The robot's battery goes in from below, and this door closes its bay. By the safety standard it may open only with a tool. It has to lie flush with the belly, because rug edges slide along it.

Take the bay's centre as the origin, x aft, heights from the floor. The bay's opening is 38.6 × 71.6 mm. The belly is at z 10, and the pack's underside at z 12. The pack is 37 × 70 mm, weighs 0.2 kg and rests on the door, which also keeps it on its connector above. The chassis offers three seats at z 14.4, each at the top of an 8.6 mm well, with pilots for 2.6 mm screws: at (−12.5, ±44) and (26.5, 0). The chassis will be recessed to suit your outline.

Owners may change the pack once or twice in the robot's life. 60,000 doors a year.

The load is only the pack's 2 N plus knocks, so a flat 2 mm plate in ABS is enough, matching the chassis in colour. It fills the space between belly and pack exactly, flush below and touching the pack above.

The plate is 42 × 75 mm, which overlaps the opening by 1.7 mm all round. That closes the bay against dust and lets the edge bear on the chassis. Rounded ears reach out to the three screws, which also satisfy the need for a tool.

At each screw a boss of 8.2 mm rises to the seat at z 14.4. Entering the wells, the three bosses locate the door before any screw is in. From below each boss has a 5.4 mm well that leaves 1.8 mm under the head. The head is about 2.2 mm high and so ends some 0.4 mm inside the belly, where no rug can catch on it.

There are no undercuts, so a simple two-part mould makes it.

CAD program (CadQuery, mm):

```python
"""Battery door. x counts from the robot's centre, so the bay's centre lies at x = -66.5; y and z are as in the brief."""

import cadquery as cq

DRAFT = 0.6
CLEAR = {2.2: 2.5, 2.5: 2.8, 2.6: 2.9}
BELLY, FLOOR = 10, 12
BATTERY_X = -66.5
BATTERY_W = 37
BATTERY_L = 70
DOOR_SCREWS, DOOR_SEAT = ((-79, -44), (-79, 44), (-40, 0)), 14.4


def make_battery_door():
    belly = cq.Workplane("XY", origin=(0, 0, BELLY))
    floor = cq.Workplane("XY", origin=(0, 0, FLOOR))

    # Door plate, with a rounded ear round each screw
    plate = (
        belly.center(BATTERY_X, 0)
        .rect(BATTERY_W + 5, BATTERY_L + 5)
        .extrude(FLOOR - BELLY)
        .edges("|Z")
        .fillet(3)
    )
    side_ears = belly.center(-79, 0).slot2D(88 + 8.4, 8.4, 90).extrude(FLOOR - BELLY)
    front_ear = belly.center(-44, 0).slot2D(8 + 8.4, 8.4).extrude(FLOOR - BELLY)

    # Screw posts, head recesses and clearance holes
    posts = floor.pushPoints(DOOR_SCREWS).circle(8.2 / 2).extrude(DOOR_SEAT - FLOOR, taper=2)
    recesses = belly.pushPoints(DOOR_SCREWS).circle(5.4 / 2).extrude(DOOR_SEAT - 1.8 - BELLY, taper=DRAFT)
    holes = belly.pushPoints(DOOR_SCREWS).circle(CLEAR[2.6] / 2).extrude(DOOR_SEAT - BELLY)

    return plate.union(side_ears).union(front_ear).union(posts).cut(recesses).cut(holes)


result = make_battery_door()
```
